Design the bracket that joins a servo-driven neck to a flat wall on a small robot; two necks with a bracket at each end make 12 a year. Take the servo's axis as datum. The round horn's face is 24 mm up the axis, with four M3 threads on a 14 mm circle. A pivot bush of 6 mm diameter sits opposite, 24 mm down. The wall is 29 mm behind the axis and has four M4 threads on a 30 mm square, with a centring plug of 6 mm shank in the middle. A lead may pass the wall 13 mm to either side of the centre. The neck sweeps a radius of 21.5 mm about the axis. Peak torque is 3.2 N m.

A single arm on the horn would load the servo's own bearing with the camera's weight. I hold the neck on both sides with a U, laser cut and folded from 2 mm 5052-H32, which bends without cracking at a 2 mm inside radius.

The legs stand 48 mm apart inside. The back's inner face is 27 mm from the axis, so even the M4 button heads, 2.2 mm high, leave about 3 mm to the sweeping neck.

Each leg narrows to a 12 mm radius round the axis. Across that 24 mm width, 3.2 N m gives about 17 MPa, and each horn screw takes 114 N.

The holes for plug and pivot are reamed after folding, because bending shifts them. Two 10 mm holes beside the plug pass the lead, one on each side, so the bracket can be mounted either way up.

The part in OpenSCAD (millimetres):

```openscad
// Servo bracket

$fn = 96;

FLANGE = 40;
FLANGE_HOLES = 30;
HORN_CIRCLE = 14;
BRACKET_T = 2;
BRACKET_IN = 24;
BRACKET_REACH = 29;
BRACKET_TIP_R = 12;
BUSH_D = 6;
PILOT_SHANK = 6;
LEAD_HOLE = 10;
LEAD_Y = 13;
CLEAR_3 = 3.4;  // clearance hole for M3
CLEAR_4 = 4.5;  // clearance hole for M4
SIDES = [-1, 1];

out = BRACKET_IN + BRACKET_T;
eps = 0.1;

// A rectangle from x0 to x1, centred on y, with round corners.
module rounded(x0, x1, height, r) {
    offset(r = r) offset(delta = -r)
        translate([x0, -height / 2]) square([x1 - x0, height]);
}

// The section of the bent sheet, with an inside radius of its thickness.
// Its legs run on past the tip, where the outline of the legs trims them.
module folded() {
    difference() {
        rounded(-BRACKET_REACH, 2 * BRACKET_TIP_R, 2 * out, 2 * BRACKET_T);
        rounded(-BRACKET_REACH + BRACKET_T, 3 * BRACKET_TIP_R, 2 * BRACKET_IN, BRACKET_T);
    }
}

// The outline of the legs, seen along z.
module legs() {
    hull() {
        circle(BRACKET_TIP_R);
        for (x = [-BRACKET_REACH + 8, -2 * BRACKET_REACH], side = SIDES)
            translate([x, side * (FLANGE / 2 - 4)]) circle(4);
    }
}

// A hole through the back at (y, z).
module back_hole(y, z, d) {
    translate([-BRACKET_REACH - eps, y, z])
        rotate([0, 90, 0]) cylinder(d = d, h = BRACKET_T + 2 * eps);
}

// U bracket about z, its back at -x; the horn meets the upper leg.
module bracket() {
    difference() {
        intersection() {
            rotate([90, 0, 0])
                linear_extrude(FLANGE + 2, center = true) folded();
            linear_extrude(2 * out + 2, center = true) legs();
        }

        for (a = SIDES, b = SIDES)
            back_hole(a * FLANGE_HOLES / 2, b * FLANGE_HOLES / 2, CLEAR_4);
        back_hole(0, 0, PILOT_SHANK);
        for (side = SIDES)
            back_hole(side * LEAD_Y, 0, LEAD_HOLE);

        // horn screws
        for (k = [0 : 3])
            rotate([0, 0, 45 + 90 * k])
                translate([HORN_CIRCLE / 2, 0, BRACKET_IN - eps])
                    cylinder(d = CLEAR_3, h = BRACKET_T + 2 * eps);

        // bush
        translate([0, 0, -out - eps])
            cylinder(d = BUSH_D, h = BRACKET_T + 2 * eps);
    }
}

bracket();
```
